This arm carries a sliding door from a central vertical pivot. Origin at the pivot, bearings from the tail toward the right, door shut:
- Hub below: 48 mm across, four M4 on a 27 mm square. It holds bearings of 28 mm outside diameter that this arm must keep in; a 16 mm spacer passes through.
- Door: three M4 at radius 212, bearings 14, 26 and 38°. Stay inside radius 223.
- Drive link: M5 pin at radius 70, bearing 65°.
- Lock bolt, 10 mm: 47 mm from the pivot toward the nose, with a striker on two M4, 13 mm to each side.
- Stop post, 12 mm, at radius 130, bearing 11.3°, adjustable by 2 mm.
- An 8 mm proximity sensor at radius 175, bearing 18.5°, must see it.

It runs in a slot 8 mm high. If the door's foot, 670 mm below, catches, the drive twists the arm with 45 N there. A pull on the locked door puts 750 N on the bolt. The left door uses the same arm turned over. 400 a year.

Everything lies in one plane, and the slot is 8 mm high, so the arm is a flat 6 mm plate with 1 mm above and below. I laser-cut it from S235, drill the pin hole and zinc-plate it. A flat piece also turns over for the left door.

Twist sizes the spoke. With the foot caught, 45 N x 670 mm is 30 N m; on 54 x 6 mm that makes about 50 MPa. The 54 mm width also puts the spoke's edge against the stop post, and just covers the sensor's face.

The outer end is an arc from radius 203 to 221, which leaves 9 mm either side of the door screws' centres. At the hub a 58 mm disc has a 24 mm hole: it clears the spacer and is small enough to shut the 28 mm bearings in.

The lock's arm is 20 mm wide. At the disc's edge, 750 N x 18 mm gives 34 MPa. It widens to 40 mm at the end for the striker's two screws.

CAD program (build123d, mm):

```python
"""Rocker."""

from math import cos, radians, sin
from build123d import *

BASE_R = 250
DOOR_SWING = 50
DOOR_MID = 26
DOOR_HUB_D = 48
DOOR_HUB_BORE = 24
DOOR_HUB_HOLES = (27, 27)
ROCKER_T, SPOKE_W = 6, 54  # the drive's 45 N at a leaf's foot twists the spoke to 50 MPa
ROCKER_ARM, ROCKER_ARC, HANGER_R, HANGER_BOLTS = 70, (203, 221), 212, (-12, 0, 12)
PIN_HOLE = 5.2
LATCH_AT = (0, 47)
LATCH_HOLE = 11
STRIKER, STRIKER_HOLES = (40, 20, 8), (26, 0)
CLEAR = {3: 3.4, 4: 4.5, 5: 5.5, 6: 6.6}


def polar(r, bearing):
    return r * sin(radians(bearing)), -r * cos(radians(bearing))


def grid(apart, centre=(0, 0)):
    """The corners of a rectangle; two points if one side is 0."""
    return list(dict.fromkeys((centre[0] + i * apart[0] / 2, centre[1] + j * apart[1] / 2) for i in (1, -1) for j in (1, -1)))


ROCKER_PIN = polar(ROCKER_ARM, 90 - DOOR_SWING / 2)


def outline(*corners):
    """A polygon; a third number rounds that corner."""
    with BuildSketch() as section:
        with BuildLine():
            Polyline(*[c[:2] for c in corners], close=True)
        make_face()
        for x, y, r in (c for c in corners if len(c) == 3):
            fillet(section.vertices().sort_by_distance((x, y, 0))[0], r)
    return section.sketch


def holes(points, d):
    with Locations(*points):
        Hole(d / 2)


with BuildPart() as rocker:
    with BuildSketch() as plan:
        Circle(ROCKER_ARC[1])
        Circle(ROCKER_ARC[0], mode=Mode.SUBTRACT)
        add(outline((0, 0), polar(BASE_R, DOOR_MID - 16), polar(BASE_R, DOOR_MID + 16)), mode=Mode.INTERSECT)
        fillet(plan.vertices(), 4)
        for (x, y), width in ((polar(ROCKER_ARC[1] - SPOKE_W / 2 - 1, DOOR_MID), SPOKE_W), (ROCKER_PIN, 20), (LATCH_AT, 20)):
            SlotCenterPoint((x / 2, y / 2), (x, y), width)
        with Locations(LATCH_AT):
            RectangleRounded(*STRIKER[:2], 6)
        Circle(DOOR_HUB_D / 2 + 5)
    extrude(amount=ROCKER_T)
    Hole(DOOR_HUB_BORE / 2)
    holes(grid(DOOR_HUB_HOLES) + grid(STRIKER_HOLES, LATCH_AT) + [polar(HANGER_R, DOOR_MID + a) for a in HANGER_BOLTS], CLEAR[4])
    holes([ROCKER_PIN], PIN_HOLE)
    holes([LATCH_AT], LATCH_HOLE)

result = rocker.part
```
